A boat's autopilot reads the rudder's angle from a magnet set flush in the top of the rudder stock, and this part holds the sensor over it. From the stock's axis and the top of the steering plate below, the stock ends 31 mm up; a tiller clamped on it swings 37° each way and sweeps a radius of 38 mm on the port side, up to 27 mm high. The sensor is 32 × 22 × 8 mm, weighs 12 g, has M3 threads at x ±11 in its top, and reads best 1 to 3 mm from the magnet. The plate offers two M4 threads at x ±10, 68 mm to port; the air is damp and salty, and 20 boats are built a year.

The sensor has to hang over a moving tiller from a foot beside it. A Z-shaped strip does this with two bends, so I cut it by laser from 2 mm 5052 aluminium and fold it. The metal is non-magnetic and needs no coating here.

The web stands 48 mm to port. Its inner face is at 47 mm, which leaves 9 mm to the sweep of the tiller's clamp.

The upper leg's underside is 41 mm above the plate. With the 8 mm sensor hung beneath it, the gap to the magnet is 41 − 8 − 31 = 2 mm, in the middle of the range.

The strip is 36 mm wide, so both screw pairs fit side by side and resist twisting. The holes are 4.5 mm in the foot and 3.4 mm above, and their play helps to centre the sensor. The inside bend radius equals the 2 mm thickness.

The model, in FreeCAD:

```python
"""Sensor bracket."""

import FreeCAD as App
import Part
from FreeCAD import Vector

CLEAR = {3: 3.4, 4: 4.5, 5: 5.5, 6: 6.6, 8: 9, 12: 12.5, 16: 16.5, 24: 24.5, 40: 40.5, 50: 50.5, 63: 63.5}
BRACKET_T = 2
BRACKET_WIDE = 36
BRACKET_WEB = -48
BRACKET_FOOT = -68
BRACKET_HIGH = 41

BRACKET_SCREWS, SENSOR_SCREWS = [(x, BRACKET_FOOT) for x in (-10, 10)], [(x, 0) for x in (-11, 11)]


def drill(piece, points, d, z, depth):
    """Cuts holes in the piece, each down from z."""
    return piece.cut([Part.makeCylinder(d / 2, depth, Vector(x, y, z - depth)) for x, y in points])


def rounded(piece, corners, radius):
    """Rounds the edges along x that pass through the (y, z) corners."""
    edges = [
        e for e in piece.Edges
        if any(e.CenterOfMass.isEqual(Vector(0, y, z), 1e-4) for y, z in corners)
    ]
    return piece.makeFillet(radius, edges)


BRACKET_ENDS = (BRACKET_FOOT - 10, 14)

t = BRACKET_T
back, front = BRACKET_WEB - t / 2, BRACKET_WEB + t / 2
outline = [
    (BRACKET_ENDS[0], 0),
    (front, 0),
    (front, BRACKET_HIGH),
    (BRACKET_ENDS[1], BRACKET_HIGH),
    (BRACKET_ENDS[1], BRACKET_HIGH + t),
    (back, BRACKET_HIGH + t),
    (back, t),
    (BRACKET_ENDS[0], t),
]
section = Part.Face(Part.makePolygon([Vector(-BRACKET_WIDE / 2, y, z) for y, z in outline + outline[:1]]))
bracket = section.extrude(Vector(BRACKET_WIDE, 0, 0))

# the sheet is bent at a radius of t
bracket = rounded(bracket, [(back, t), (front, BRACKET_HIGH)], t)
bracket = rounded(bracket, [(front, 0), (back, BRACKET_HIGH + t)], 2 * t)

bracket = drill(bracket, BRACKET_SCREWS, CLEAR[4], t, t)
bracket = drill(bracket, SENSOR_SCREWS, CLEAR[3], BRACKET_HIGH + t, t)

result = bracket
Part.show(result)
```
